This conductor joins the last cell of a battery to its main fuse and carries 200 A. The fuse's stud is fixed to the front panel. The cell isn't: as its row swells, the pole can shift by about 1 mm, and it must not be pulled.

Datum is the fuse's M8 stud, at its seat, which faces the cells. The cell's pole has an M6 stud pointing up. Its face is 98 mm to the left, 119.7 mm higher and 96.25 mm further back.

Between them stands a steel clamping plate, from 35 to 57 mm behind the seat and up to 106 mm above the stud. Another live bar rises 17 to 20 mm behind the seat, between 32 and 52 mm left of the stud. The fuse's cover reaches 15 mm left of the stud. Leave room for a 0.5 mm sleeve. The box is dry and unventilated; 3,000 a year.

Solid copper of 20 × 3 mm carries 200 A at 3.3 A/mm², but would push on the pole whenever the row moves. I keep that section and split it into fifteen foils of 0.2 mm. Bending stiffness goes with the cube of thickness, so the stack is 1/225 as stiff where the foils can slide.

The route starts flat on the pole and runs forward over the clamping plate. It then drops between the plate and the other live bar, 27 to 30 mm behind the seat, which leaves 7 mm to the bar and 5 mm to the plate. At the stud's height it turns right. It steps forward 24.5 mm left of the stud, outside the cover, and ends flat on the seat.

The foils are cut to shape, stacked and formed, then diffusion-welded only at the two laps, so the bolts clamp solid copper. The stud's hole is 9 mm. At the pole a slot, 8.5 by 6.6 mm, takes up differences in the cell's position. The bar is tinned.

CAD program (CadQuery, mm):

```python
"""Positive cell bar.

x runs to the right from the box's middle, y up from the case's underside, z forward to the panel.
The fuse's stud stands at x = 134, y = 90, with its seat on z = 0.
"""

import cadquery as cq

THIN = 1.5
MEDIUM = 2
SOFT_BEND = 1
CLEAR = {3: 3.4, 4: 4.5, 5: 5.5, 6: 6.6, 8: 9}  # clearance holes by thread
PCB = 1.6
CELL_T = 71.7
CELL_H = 204.6
CELLS = 8
POLE_PITCH = 123
POLE_H = 2.6
LINER = 1
END_LINER = 3
PAD_GAP = 2
CELL_PITCH = CELL_T + PAD_GAP
ROW_L = CELLS * CELL_PITCH - PAD_GAP
CELL_Z = THIN + LINER
POLE_Z = CELL_Z + CELL_H + POLE_H
LINK_SLOT = 8.5
BAY_W, BAY_FRONT, BAY_L = 177, 87, ROW_L + 2 * END_LINER
BAY_Y = BAY_FRONT + BAY_L / 2
DIVIDER_W = 18
ROW_X = (DIVIDER_W + BAY_W) / 2
CELL_Y = [BAY_Y + (k - (CELLS - 1) / 2) * CELL_PITCH for k in range(CELLS)]
INNER_X = ROW_X - POLE_PITCH / 2
PANEL_T = MEDIUM
BUSH_LONG = 14
BMS_Y = PANEL_T + BUSH_LONG
BLOCK_H = 10
STRIP_T = 2
FEED_Z = 90  # height of the fuse's stud
BUS_W = 20
BUS_T = 3
BUS_END = 12
BUS_Y = BMS_Y + PCB + STRIP_T + BLOCK_H  # from the panel's outer face back to the stud's seat
BUS_DROP = 27
FEED_STEP = 24.5
FUSE_X = 134
FUSE_PITCH = 61
FUSE_STUDS = [(FUSE_X, FEED_Z + FUSE_PITCH), (FUSE_X, FEED_Z)]


def round_bends(strip, inner, outer):
    """Round the bends of a strip, given the middles of their inner and outer edges."""
    for corners, radius in ((inner, SOFT_BEND * BUS_T), (outer, (SOFT_BEND + 1) * BUS_T)):
        for corner in corners:
            strip = strip.edges(cq.selectors.NearestToPointSelector(corner)).fillet(radius)
    return strip


lap = FUSE_STUDS[1]
x, pole = INNER_X, BUS_Y - CELL_Y[0]  # the face of the row's front pole

m = BUS_T / 2
top, bottom = -BUS_DROP, -BUS_DROP - BUS_T
step = lap[0] - FEED_STEP

# from the pole forward, then down to the stud's height
down = (
    cq.Workplane("YZ", origin=(x - BUS_W / 2, 0, 0))
    .polyline([
        (POLE_Z, pole - BUS_END),
        (POLE_Z, bottom),
        (FEED_Z, bottom),
        (FEED_Z, top),
        (POLE_Z + BUS_T, top),
        (POLE_Z + BUS_T, pole - BUS_END),
    ])
    .close()
    .extrude(BUS_W)
)
down = round_bends(down, [(x, POLE_Z, bottom)], [(x, POLE_Z + BUS_T, top)])

# across to the fuse, with a step forward to the lap
across = (
    cq.Workplane("XZ", origin=(0, FEED_Z + BUS_W / 2, 0))
    .polyline([
        (x - BUS_W / 2, bottom),
        (step + m, bottom),
        (step + m, -BUS_T),
        (lap[0] + BUS_END, -BUS_T),
        (lap[0] + BUS_END, 0),
        (step - m, 0),
        (step - m, top),
        (x - BUS_W / 2, top),
    ])
    .close()
    .extrude(BUS_W)
)
across = round_bends(
    across,
    [(step - m, FEED_Z, top), (step + m, FEED_Z, -BUS_T)],
    [(step + m, FEED_Z, bottom), (step - m, FEED_Z, 0)],
)

lap_hole = cq.Workplane("XY", origin=(*lap, 0)).circle(CLEAR[8] / 2).extrude(-BUS_T)
pole_slot = (
    cq.Workplane("XZ", origin=(x, POLE_Z, pole))
    .slot2D(LINK_SLOT, CLEAR[6], 90)
    .extrude(-BUS_T)
)

result = down.union(across).cut(lap_hole).cut(pole_slot)
```
